The front rubber blade of a floor squeegee is pressed against a curved steel wall. Design the strip that clamps it. Heights are from the floor.

- The blade is 3 mm thick, reaches from 0 to 70 mm and lies on the wall's hollow side, whose radius is 1,900 mm.
- The wall spans 28 to 75 mm in height and about 915 mm in width.
- Six M5 thumb screws go through strip and blade into the wall at height 52, at ±85, ±250 and ±415 mm from the middle.
- The strip must stay clear of the blade's lowest 30 mm.
- Cleaners change blades by hand, so the strip is often taken off and put back.
- Dirty water and detergent all day. 300 a year.

The screws are up to 170 mm apart, and rubber would gape between them, so the strip has to spread their grip. I use stainless 304, 1.5 mm thick and 30 high, from 36 to 66 mm above the floor. That keeps it above the wall's lower edge, so it doesn't stiffen the part of the blade that bends.

It is laser-cut flat and then rolled to the blade's inner face, 1,897 mm in radius. A straight strip would have to be sprung about 56 mm at its middle each time, by hand, with the blade loose behind it. The last 12 mm at each end stay straight.

The six holes are 5.5 mm, which lets M5 screws find their threads easily. Stainless stands the wet and the handling; the black powder coat goes on top.

Square corners in laser-cut sheet 1.5 mm thick can cut a cleaner's wet hands, so the strip's four corners are rounded to 5 mm in the flat cut. All edges, those of the holes too, are deburred and broken by about 0.3 mm before rolling and coating.

The model, in CadQuery:

```python
"""Front band."""

import math
import cadquery as cq

SQUEEGEE_HALF = 458
BLADE_T = 3
BAND_T = 1.5
BLADE_SCREW_Z = 52
FRONT_ARC = (1900, 1355)
BLADE_SCREWS = (-415, -250, -85, 85, 250, 415)


def sin(degrees):
    return math.sin(math.radians(degrees))


def cos(degrees):
    return math.cos(math.radians(degrees))


def rolled(radius, thickness, half_angle, tail):
    """The section of a strip rolled about the origin, its middle on +v, with a straight tail at each end."""
    tips = []
    for r in (radius, radius + thickness):
        u, v = r * sin(half_angle), r * cos(half_angle)
        tips.append([(u, v), (u + tail * cos(half_angle), v - tail * sin(half_angle))])
    (inner, inner_end), (outer, outer_end) = tips
    return (
        cq.Workplane("XY")
        .moveTo(-inner[0], inner[1])
        .threePointArc((0, radius), inner)
        .lineTo(*inner_end)
        .lineTo(*outer_end)
        .lineTo(*outer)
        .threePointArc((0, radius + thickness), (-outer[0], outer[1]))
        .lineTo(-outer_end[0], outer_end[1])
        .lineTo(-inner_end[0], inner_end[1])
        .close()
    )


arc = FRONT_ARC
start = -BLADE_T - BAND_T
thickness = BAND_T
low = 36
high = 66
hole = 5.5
corner = 5  # for wet hands; all edges are also broken by about 0.3 before rolling

half_angle = math.degrees(math.asin((SQUEEGEE_HALF - 12) / arc[0]))
strip = (
    rolled(arc[0] + start, thickness, half_angle, 12)
    .extrude(high - low)
    .translate((0, 0, low))
    .edges()
    .filter(lambda e: e.Length() < 2 * thickness)  # only the four corners are that short before drilling
    .fillet(corner)
)

for x in BLADE_SCREWS:
    turn = math.degrees(math.asin(x / arc[0]))
    drill = (
        cq.Workplane("XZ", origin=(0, arc[0], BLADE_SCREW_Z))
        .circle(hole / 2)
        .extrude(8, both=True)
        .rotate((0, 0, 0), (0, 0, 1), -turn)
    )
    strip = strip.cut(drill)

result = strip
```
